A plug-in card is pulled from its rack by a handle on its front panel. This part carries that pull from the handle to the circuit board.

Datum: a point on the panel's back, in the plane of the board's top. x runs toward the card's near edge, y rearward and z up from the board, in mm.

- The board starts at y 2.5 and has a 2.8 hole at x 2.95, y 6.07, reached from below.
- From y 7.5 rearward, a rack guide needs the board free beyond x 6.
- The handle's 2.9 screw runs along y at x 10.1, z 6.1; its 5.5 head bears on this part from behind.
- A 1.9 peg on the handle enters 1.5 deep at x 7.6, z 2.1 and must square this part.
- Height limit 13.7.
- Pull 90 N, along the handle's screw.
- 500 a year, indoors.

The two screws cross at right angles, one into the board and one through the panel, so the part is an L in plan: a flange along the panel and a post back over the board. It is milled from 6061-T6; 500 a year doesn't justify a casting die.

The post is 6 mm wide, right up to the guide's strip, and 9.5 mm deep to surround the board screw. That hole is M2.5, tapped in the metal, so no nut is needed.

The flange is 13.8 mm long and 4.5 mm thick. The pull acts 4.1 mm outside the post: 90 x 4.1 / (12 x 4.5² / 6) = 9 MPa, so it hardly bends. The 12 mm height gives the handle screw's head a full seat.

The screw's hole is 3 mm. The peg's is 2 mm, a close fit that squares the part before the screw is tight. The outer corners, at the post's rear and the flange's end, have 1 mm radii.

The part in OpenSCAD (millimetres):

```openscad
// Right holder. The origin is its inner corner on panel and board.

$fn = 96;

M25 = 2.5;
RAIL_Z = 7.45;  // the line of the rack screws and of the backplane socket's fixing holes
TOP = RAIL_Z - 3.55;
FIX_X = 88.9 / 2;
FIX_Y = 3.57;
PANEL_W = 20;
PANEL_BACK = -2.5;
HANDLE_X = 51.6;
HANDLE_Z = PANEL_W / 2;
HANDLE_CLEAR = 3;
HOLDER_IN = 41.5;
HOLDER_D = 9.5;
HOLDER_POST = 6;
HOLDER_FLANGE = 4.5;
HOLDER_R = 1;
RIGHT_L = 13.8;
RIGHT_H = 12;
KEY_X = -2.5;
PEG_Z = 6;
PEG_HOLE = 2;
eps = 0.1;

// A flange on the panel, and a post that leaves the board's edge free for its guide.
// The corners on the panel stay sharp.
module holder_plan(length) {
    difference() {
        offset(r = HOLDER_R) offset(delta = -HOLDER_R)
            translate([0, -2 * HOLDER_R]) {
                square([length, HOLDER_FLANGE + 2 * HOLDER_R]);
                square([HOLDER_POST, HOLDER_D + 2 * HOLDER_R]);
            }
        translate([-eps, -3 * HOLDER_R])
            square([length + 2 * eps, 3 * HOLDER_R]);
    }
}

// A hole through the flange, square to the panel.
module panel_hole(x, z, d) {
    translate([x, -eps, z])
        rotate([-90, 0, 0])
            cylinder(d = d, h = HOLDER_FLANGE + 2 * eps);
}

difference() {
    linear_extrude(RIGHT_H) holder_plan(RIGHT_L);
    translate([FIX_X - HOLDER_IN, FIX_Y - PANEL_BACK, -eps])
        cylinder(d = M25, h = RIGHT_H + 2 * eps);
    panel_hole(HANDLE_X - HOLDER_IN, HANDLE_Z - TOP, HANDLE_CLEAR);
    panel_hole(HANDLE_X + KEY_X - HOLDER_IN, PEG_Z - TOP, PEG_HOLE);
}
```
